A six-armed aircraft needs the lower of two flat plates that tie its arm roots together. Datum: plate centre, mm; arms at 30°, then every 60°.
- Arm blocks above: M3 threads at radii 177 and 207, 12 either side of each arm. A landing loads each arm with up to 3.5 kN in the plate's plane.
- Payload posts below: M4 at (±50, ±50), each with 133 N down and 66 N sideways, 47 lower.
- Battery tray on top: M3 screws from above at (±44, ±70).
- Upright webs, 1.5 thick with 12 long tabs: six at 172, midway between arms, and one at x -108, tabs ±55 along each; two at y ±83, tabs at x ±35 and ±100.
- Lead passages: 20 diameter at 152 on each arm; 12 at (-93, -70); 20 x 104 at (-93, 0). Radio leads also pass near (50, -108) and (50, -140), and video and satellite leads near x 148, y 0 to 42.
- M6 antennas: (-122, -36), (122, ±36).
- Hand access through the middle, 180 x 75 along x and 130 x 75 along y.
- Hull radius: 213.
- 40 a year.

The payload posts set the thickness. With 2.5 mm of 6061-T6, the landing stress beside them is estimated at 228 MPa against a yield of 240. Stress goes with the inverse square of thickness, so 2 mm would see about 356 MPa and bend for good.

Every feature runs straight through, so the plate is laser-cut and anodised. A 34 mm wide horn reaches out under each arm block. Across one pair of screw holes it keeps 27.2 x 2.5 mm, and 3.5 kN gives 51 MPa there.

The web slots are 0.6 mm larger than the tabs each way, which leaves 0.3 mm all round for adhesive. The tray's four holes are reamed to 4.2 mm for steel clinch nuts, whose threads outlast any cut in 2.5 mm of aluminium. A cross, 192 x 82 mm along x and 140 x 82 mm along y, gives hand access. The other windows save mass and pass the radio, video and satellite leads. All are cut with 8 mm corners, except at (-83, ±41), where the 20 x 104 mm lead passage breaks into the cross. That would leave two square corners where power leads and hands pass, so these are rounded to 2 mm. The passage's side runs straight for only 3 mm there, too short for 8 mm.

The model, in FreeCAD:

```python
"""Lower plate."""

import math
import FreeCAD as App
import Part
from FreeCAD import Vector

ARMS, FIRST_ARM = 6, 30
SECTOR = 360 // ARMS
AZIMUTHS = [FIRST_ARM + SECTOR * k for k in range(ARMS)]
CLEAR = {3: 3.4, 4: 4.5, 5: 5.3, 6: 6.4}
CLINCH_D = 4.2
SHEET = 1.5
LOWER_T = 2.5  # the lower plate is thicker, since the payload's posts hang from it
PLATE_APOTHEM, PLATE_HORN_W, WINDOW_R = 179, 34, 8
SHELF_RIB_X = -108  # the rib under the sockets beside the battery
SERVICE_L, SERVICE_W, SERVICE_ARM = 192, 140, 82  # cross-shaped opening of the lower plate
SIDE_WINDOW = [(28, 94), (112, 94), (112, 122), (28, 170)]
END_WINDOW_X, END_WINDOW_W, LEAD_WINDOW = (134, 162), 112, (20, 104)
LEAD_CORNER_R = 2  # where the lead passage breaks into the cross, beside leads and hands
CABLE_HOLE_AT = 152
FRAME_GROMMET = (20, 25, 15)
LEAD_GROMMET = (12, 16, 8)
RIB_APOTHEM = 172
RIB_TABS = (-55, 55)
BEAM_Y = 83
BEAM_TABS = (-100, -35, 35, 100)
TAB_W = 12
LOWER_TAB_PLAY = 0.6  # the thicker plate takes wider slots, which adhesive fills round the tabs
SOCKET_AT = 172
SOCKET_BLOCK = 40
SOCKET_HOLES = [(x, y) for x in (5, 35) for y in (-12, 12)]
POST_SQUARE = 100
POSTS = [(x * POST_SQUARE / 2, y * POST_SQUARE / 2) for x in (-1, 1) for y in (-1, 1)]
TRAY_HOLES = [(x, y) for x in (-44, 44) for y in (-70, 70)]
INLET_X = -93
USB_AT = (INLET_X, -70)  # service socket, in the hatch beside the plugs
ANTENNAS = {"Command antenna": (-122, -36), "Telemetry antenna": (122, -36), "Video antenna": (122, 36)}  # they hang under the frame, and look down through the belly


def sin(a):
    return math.sin(math.radians(a))


def cos(a):
    return math.cos(math.radians(a))


def turned_by(angle, x, y):
    return x * cos(angle) - y * sin(angle), x * sin(angle) + y * cos(angle)


FRAME_HOLES = [turned_by(a, SOCKET_AT + x, y) for a in AZIMUTHS for x, y in SOCKET_HOLES]


def rounded_prism(corners):
    """Prism of the plate's thickness over a polygon of (x, y, corner radius)."""
    points = [Vector(x, y, 0) for x, y, r in corners]
    arcs = []
    for i, (x, y, r) in enumerate(corners):
        p = points[i]
        a = (points[i - 1] - p).normalize()
        b = (points[(i + 1) % len(points)] - p).normalize()
        half = a.getAngle(b) / 2
        setback = r / math.tan(half)
        middle = (a + b).normalize() * (r / math.sin(half) - r)
        arcs.append((p + a * setback, p + middle, p + b * setback))
    edges = []
    for i, (start, middle, end) in enumerate(arcs):
        edges.append(Part.Arc(start, middle, end).toShape())
        edges.append(Part.LineSegment(end, arcs[(i + 1) % len(arcs)][0]).toShape())
    return Part.Face(Part.Wire(edges)).extrude(Vector(0, 0, LOWER_T))


def slot(x, y, length, width):
    return Part.makeBox(length, width, LOWER_T, Vector(x - length / 2, y - width / 2, 0))


def hole(x, y, d):
    return Part.makeCylinder(d / 2, LOWER_T, Vector(x, y, 0))


# hexagon with a horn at each corner
horn = SOCKET_AT + SOCKET_BLOCK
half_w = PLATE_HORN_W / 2
root = (PLATE_APOTHEM - half_w * sin(SECTOR / 2)) / cos(SECTOR / 2)
outline = []
for a in AZIMUTHS:
    for x, y, r in [(root, -half_w, WINDOW_R), (horn, -half_w, 3), (horn, half_w, 3), (root, half_w, WINDOW_R)]:
        outline.append((*turned_by(a, x, y), r))
plate = rounded_prism(outline)

# cross-shaped opening, with the lead passage across its -x arm
arm_x, arm_y, cross_y = SERVICE_L / 2, SERVICE_ARM / 2, SERVICE_W / 2
lead_x0, lead_x1 = INLET_X - LEAD_WINDOW[0] / 2, INLET_X + LEAD_WINDOW[0] / 2
lead_y = LEAD_WINDOW[1] / 2
upper_half = [
    (arm_x, arm_y, WINDOW_R),
    (arm_y, arm_y, WINDOW_R),
    (arm_y, cross_y, WINDOW_R),
    (-arm_y, cross_y, WINDOW_R),
    (-arm_y, arm_y, WINDOW_R),
    (lead_x1, arm_y, LEAD_CORNER_R),
    (lead_x1, lead_y, WINDOW_R),
    (lead_x0, lead_y, WINDOW_R),
]
cuts = [rounded_prism(upper_half + [(x, -y, r) for x, y, r in reversed(upper_half)])]

for sx in (-1, 1):
    for sy in (-1, 1):
        cuts.append(rounded_prism([(sx * x, sy * y, WINDOW_R) for x, y in SIDE_WINDOW][:: sx * sy]))
    x0, x1 = sorted(sx * x for x in END_WINDOW_X)
    y = END_WINDOW_W / 2
    cuts.append(rounded_prism([(x0, -y, WINDOW_R), (x1, -y, WINDOW_R), (x1, y, WINDOW_R), (x0, y, WINDOW_R)]))

# slots for the tabs of the ribs and beams
tab_l, tab_t = TAB_W + LOWER_TAB_PLAY, SHEET + LOWER_TAB_PLAY
for a in AZIMUTHS:
    for y in RIB_TABS:
        cuts.append(slot(RIB_APOTHEM, y, tab_t, tab_l).rotated(Vector(0, 0, 0), Vector(0, 0, 1), a + SECTOR / 2))
cuts += [slot(SHELF_RIB_X, y, tab_t, tab_l) for y in RIB_TABS]
cuts += [slot(x, side * BEAM_Y, tab_l, tab_t) for x in BEAM_TABS for side in (-1, 1)]

# round holes
cuts += [hole(x, y, CLEAR[3]) for x, y in FRAME_HOLES]
cuts += [hole(x, y, CLINCH_D) for x, y in TRAY_HOLES]
cuts.append(hole(*USB_AT, LEAD_GROMMET[0]))  # the lead of the service socket
cuts += [hole(*turned_by(a, CABLE_HOLE_AT, 0), FRAME_GROMMET[0]) for a in AZIMUTHS]
cuts += [hole(x, y, CLEAR[4]) for x, y in POSTS]
cuts += [hole(x, y, CLEAR[6]) for x, y in ANTENNAS.values()]

result = plate.cut(cuts)
Part.show(result)
```
